A video transmitter hangs under a helicopter's tail boom and sends at 5.8 GHz from inside its housing, which is this part. The transmitter weighs 35 g and measures 26 × 36 × 22 mm, on a 2 mm pad. Take the middle of the underside of a clamp on the boom as the datum. The clamp is 10 mm long and has two M3 threads there, 5 mm to each side. The housing sits ahead of the clamp, under the boom, whose underside is 11.5 mm above the datum. A separate lid closes the front, where the lead comes in. The boom shakes it at up to 10 g, in sun and dust. Sixty a year.

Metal would shut the signal in, so the housing is plastic. Nylon powder printing makes it without a tool, tongue and screw posts included.

It is a round pot, 62 mm across and 38 deep, with walls of 1.5. Its axis hangs 21 mm below the clamp, so its top is 1.5 mm under the boom. Two posts at a radius of 25 mm take the lid's tapping screws and leave 40.8 mm between them for the 26 mm transmitter. A tongue 20 mm wide and 4 thick runs back from the rear wall under the clamp, with two 3.4 mm holes. With its lid and contents the pot weighs about 70 g. At 10 g that is 7 N, 31 mm ahead of the screws, or 6 MPa across the holes. The 1.5 mm rear wall bends more than that where the tongue joins it, and is to be tested.

The part in CadQuery (millimetres):

```python
"""Drum. Houses the video transmitter; z points forward from its back wall, and y up.

The origin is on the pot's axis; the datum, the middle of the clamp's underside, is at (0, 21, -12)."""

import cadquery as cq

SIDES = (1, -1)  # left, right
CLEAR = {2: 2.4, 2.5: 2.9, 3: 3.4, 4: 4.5, 5: 5.5, 6: 6.6}  # ISO 273 medium
CLAMP_T = 10
BOOM_Z = 410
BAND_TOP = 24
BAND_TOP_SCREW = 5
DRUM_BAND_Y = 650
BOX_WALL = 1.5
DRUM, DRUM_Z, DRUM_Y, DRUM_BOSS_R = (62, 38), 365, DRUM_BAND_Y - 12, 25

DRUM_LUG_Y = BOOM_Z - BAND_TOP - DRUM_Z

across, long = DRUM
lug_drop = DRUM_BAND_Y - DRUM_Y + CLAMP_T / 2
boss_points = [(s * DRUM_BOSS_R, 0) for s in SIDES]

pot = (
    cq.Workplane("XY")
    .circle(across / 2)
    .extrude(long)
    .cut(cq.Workplane("XY", origin=(0, 0, BOX_WALL)).circle(across / 2 - BOX_WALL).extrude(long - BOX_WALL))
)
bosses = cq.Workplane("XY", origin=(0, 0, 1)).pushPoints(boss_points).circle(4.6).extrude(long - 1)
lug = cq.Workplane("XY").box(20, 4, lug_drop, centered=(True, False, False)).translate((0, DRUM_LUG_Y - 4, -lug_drop))

boss_holes = cq.Workplane("XY", origin=(0, 0, long)).pushPoints(boss_points).circle(2.2 / 2).extrude(-10)
lug_holes = (
    cq.Workplane("XZ", origin=(0, DRUM_LUG_Y, 0))
    .pushPoints([(s * BAND_TOP_SCREW, DRUM_Y - DRUM_BAND_Y) for s in SIDES])
    .circle(CLEAR[3] / 2)
    .extrude(4)
)

result = pot.union(bosses).union(lug).cut(boss_holes).cut(lug_holes)
```
